Air passes from a fixed housing into a cannon that slews. This part closes the gap round the turning air collar.

- The collar is a rolled and seam-welded tube, 290 mm outside, so it isn't perfectly round. It turns to and fro through 270 degrees at up to 25 degrees/s.
- Round it stands a fixed ring with a 300 mm bore, 36 mm high.
- Both stand over a flat, fixed plate with a 276 mm hole for the air, on the same axis; the collar's lower end hangs 3 mm above it.
- The collar is welded into a 410 mm disc that turns with it. The disc stands on eight spacers, 69 mm above the fixed ring.
- The air is at fan pressure and carries dust and damp. A little leakage is allowed.
- The drag must be small.
- 150 a year.

The gap is only 5 mm wide, and the collar's seam and roundness make it vary. A lip seal would want a round, smooth surface. Felt follows the tube, runs dry, and at 0.145 m × 0.44 rad/s = 0.06 m/s hardly warms.

I cut a flat ring from 12 mm felt by laser, with no die to make for 150 a year. Its outside is 300 mm, to fill the bore. Its inside is 286.2 mm, so 6.9 mm of felt is pressed into the 5 mm gap. The squeeze of 1.9 mm is what it can follow before light shows.

Lying on the plate, it covers the collar's end and touches 6.4 mm of its wall, the lowest 4 mm of that at full squeeze. It is glued down, so that the collar can't drag it round.

The collar can only come in from above. On a felt with a square edge its own square end would land on 1.9 mm of felt all round and crush it down instead of pressing it outward. So the bore's upper edge has a lead-in, 4 mm wide and 5 mm high. It opens the bore to 294.2 mm at the top, which leaves 2.1 mm all round for a collar that is out of round or off centre. The fixed ring alone would let the collar stray by 5 mm, so two long studs, put in for the time in place of two of the disc's screws, guide the disc down.

The laser cuts square. The lead-in is trimmed afterwards with a knife in a tilted holder, while the felt lies in a plywood nest that the same laser cuts.

The part in CadQuery (millimetres):

```python
"""Felt seal. Lies on the plate in the fixed ring's bore and presses on the collar all round."""

import cadquery as cq

RING_BORE = 300
FELT_T = 12
FELT_SQUEEZE = 1.9
FELT_LEAD_IN = (4, 5)  # width and height, round the bore's upper edge, where the collar comes in
DUCT_D = 290

bore, (width, height) = DUCT_D / 2 - FELT_SQUEEZE, FELT_LEAD_IN
result = (
    cq.Workplane("XZ")
    .polyline([
        (bore, 0),
        (RING_BORE / 2, 0),
        (RING_BORE / 2, FELT_T),
        (bore + width, FELT_T),
        (bore, FELT_T - height),
    ])
    .close()
    .revolve(360, (0, 0, 0), (0, 1, 0))
)
```
